A shaft carries one driven wheel of a small indoor robot and takes its torque from a floating coupling disc, so that no wheel load reaches the gearhead. From the inboard face of the inner bearing, two 6001 bearings (12 mm bore, 8 mm wide) sit at 0 and 13 mm with a 5 mm spacer between them and another after them, the wheel hub's 12 mm bore with its 4 mm keyway runs from 26 to 40 mm, and the coupling disc, 20 mm across with a slot 5.15 mm wide and 3.2 mm deep, starts 5.4 mm inboard; the surrounding housing leaves a 22 mm bore there. It must stand 431 N across the axis at 37.5 mm, reversing at every turn, and 4 N m of peak torque, for 60 shafts a year.

The wheel load sits outside both bearings, so bending peaks at the outer one: 431 N × 20.5 mm = 8.8 N m, or 52 MPa on 12 mm. That is low for 42CrMo4. Its hardness also serves the tenon, which slides in the coupling disc.

Turned from bar, the 20 mm head carries that tenon, 5 mm wide and 3 mm high, so no separate coupling hub is needed at this end. It stops short of the slot's floor and lets the disc float. A 16 mm shoulder bears on the inner ring only.

The bearing seat is ground to k6 out to 21.5 mm, with a relief groove for the grinding wheel's run-out. Beyond it the shaft drops to 11.98 mm, so the bearings slide freely until they reach their seat. The keyseat is 10 mm long. The shaft ends at 39 mm, 1 mm inside the hub's face, so a washer under the M5 end screw clamps the hub and not the shaft.

The part in build123d (millimetres):

```python
"""Drive shaft. Its head is the second hub of the Oldham coupling."""

from build123d import *

PITCH = {3: 0.5, 4: 0.7, 5: 0.8, 6: 1, 8: 1.25}
TAP_DRILL = {3: 2.5, 4: 3.3, 5: 4.2, 6: 5, 8: 6.8}
RUN_OUT = 4  # pitches of tap drill under a blind thread
LEAD_IN = 0.5
GEAR_R = 100
COUPLING_D, COUPLING_Z, COUPLING_HUB_L = 20, 3, 12  # Oldham coupling, its hub against the shoulder of the gearhead's shaft: takes 0.5 of offset and 1 degree
TENON_W = 5
TENON_H = 3
TENON_GAP = 2
BRACKET_T = 22
CUP_R = GEAR_R + BRACKET_T
CUP_SHOULDER = 6
BEARING_BORE = 12
SLEEVE_D = 16
BEARING_R = CUP_R + CUP_SHOULDER
HEAD_L, SHOULDER_L = BEARING_R - GEAR_R - COUPLING_Z - COUPLING_HUB_L - 2 * TENON_H - TENON_GAP, 1
JOURNAL_D, JOURNAL_L = BEARING_BORE + 0.01, 21.5  # k6
RELIEF_D, RELIEF_W = 11.6, 1.6  # run-out for the grinding wheel
SHAFT_END_D, SHAFT_L, SHAFT_THREAD = BEARING_BORE - 0.02, 39, 12
KEY_W = 4
KEY_L = 10
KEY_Z = 32.5
KEY_FLOOR = 3.5
UP = (Align.CENTER, Align.CENTER, Align.MIN)


def half_section(*points):
    """The half section of a round piece about Z, from (diameter, z) corners."""
    with BuildSketch(Plane.XZ) as section:
        Polygon(*[(d / 2, z) for d, z in points], align=None)
    return section.sketch


def drill_depth(size, thread):
    return thread + RUN_OUT * PITCH[size]


def blind_thread(size, thread):
    """Arguments of the hole for a blind thread of that length."""
    return TAP_DRILL[size] / 2, size / 2, thread, drill_depth(size, thread)


c, end = LEAD_IN, -HEAD_L - TENON_H
with BuildPart() as shaft:
    revolve(half_section(
        (0, end), (COUPLING_D - 2 * c, end), (COUPLING_D, end + c), (COUPLING_D, -SHOULDER_L), (SLEEVE_D, -SHOULDER_L), (SLEEVE_D, 0), (RELIEF_D, 0), (RELIEF_D, RELIEF_W),
        (JOURNAL_D, RELIEF_W), (JOURNAL_D, JOURNAL_L), (SHAFT_END_D, JOURNAL_L), (SHAFT_END_D, SHAFT_L - c), (SHAFT_END_D - 2 * c, SHAFT_L), (0, SHAFT_L)), Axis.Z)
    with Locations(*[(0, j * (TENON_W + COUPLING_D) / 2, end) for j in (-1, 1)]):
        Box(COUPLING_D, COUPLING_D, TENON_H, align=UP, mode=Mode.SUBTRACT)
    with BuildSketch(Plane.YZ.offset(KEY_FLOOR)):
        with Locations((0, KEY_Z)):
            SlotOverall(KEY_L, KEY_W, rotation=90)
    extrude(amount=KEY_W, mode=Mode.SUBTRACT)
    with Locations((0, 0, SHAFT_L)):
        CounterBoreHole(*blind_thread(5, SHAFT_THREAD))

result = shaft.part
```
